Each axle of a small geared toy is kept from sliding by a gear on one side. This part does the same job on the other side.

- Axle: 2 mm steel, with a fine straight knurl, 2.06 mm over the crests, where parts are pressed on. Outboard of the bracket's outer face, it is round for 1.5 mm and then has a flat 0.5 mm deep.
- The part must leave 0.3 mm of play to that bracket face, without a gauge or adjustment.
- A crank's boss on the same axle begins 5.7 mm from the bracket.
- A gear 24.5 mm across turns close by. Its axis is 15.3 mm from the axle, and its teeth lie 3.1 to 4.7 mm from the bracket.
- It turns with the axle at up to 190 rpm and rubs on the bracket. It takes only the light end thrust of handling.
- Fitted by a child's hand, with no screws; 200,000 a year.

The play has to come from the parts themselves, so the collar uses the step where the axle's flat begins. Its bore is round for the first 1.2 mm and flatted for the remaining 2.2 mm. Pushed home, the flatted part meets the step and the inner face stops 0.3 mm from the bracket.

A child's bare fingers can't be relied on to push it there. That takes 25 to 70 N, while toy tests reckon with 50 N from a child on a part of up to 6 mm, and the axle stands 9 mm out of the collar, in the thumb's way. A collar left short of the step leaves too much play. So the kit's instructions must show a pusher: the toy's own skid, a bar 6.4 mm thick with 2.2 mm holes. With the axle's other end stood on the table, one of these holes goes over the axle and both hands press the bar down on the collar.

The neighbouring gear sets the diameter. Its teeth come within 15.3 − 12.25 = 3.1 mm of the axle's axis. A 4.8 mm collar clears them by 0.7 mm and keeps 1.4 mm of wall round the bore. At 3.4 mm long it ends well before the crank.

PP grips the axle without cracking and slides on the bracket under this light thrust. It is moulded, with one stepped core pin forming both parts of the bore. The outer edges are rounded by 0.4 mm.

CAD program (build123d, mm):

```python
"""Collar. Its inner face lies on z = 0, 0.3 mm from the bracket's outer face; z runs outboard along the axle."""

from build123d import *

UP = (Align.CENTER, Align.CENTER, Align.MIN)
ROD_D = 2
TIGHT = 1.98  # 0.08 under the axle's knurl; a seat goes home with 25 to 70 N
SLIP = 2.02  # guides a rod ahead of its seat
LEAD_IN = 0.3
AXLE_FLAT = 0.5  # a flat on the underside of each end clocks crank and gear
AXLE_SHOULDER = 1.2  # where the flat ends, inside the gear's hub or the collar, which stops on it
COLLAR_D, COLLAR_L, COLLAR_R = 4.8, 3.4, 0.4


def ends(part, axis=Axis.Z):
    """The edges of the lowest and the highest face."""
    groups = part.edges().group_by(axis)
    return groups[0] + groups[-1]


def flatted_seat(guide, depth):
    """The room for an axle's end that enters at z = 0: a round guide, then the seat with its flat on -x."""
    with BuildPart() as room:
        with BuildSketch():
            Circle(TIGHT / 2)
            with Locations((AXLE_FLAT - TIGHT / 2, 0)):
                Rectangle(ROD_D, ROD_D, align=(Align.MAX, Align.CENTER), mode=Mode.SUBTRACT)
        extrude(amount=depth)
        Cylinder(SLIP / 2, guide, align=UP)
        Cone(SLIP / 2 + LEAD_IN, SLIP / 2, LEAD_IN, align=UP)
    return room.part


seat = flatted_seat(AXLE_SHOULDER, COLLAR_L)

with BuildPart() as part:
    Cylinder(COLLAR_D / 2, COLLAR_L, align=UP)
    fillet(ends(part), COLLAR_R)
    add(seat, mode=Mode.SUBTRACT)

result = part.part
```
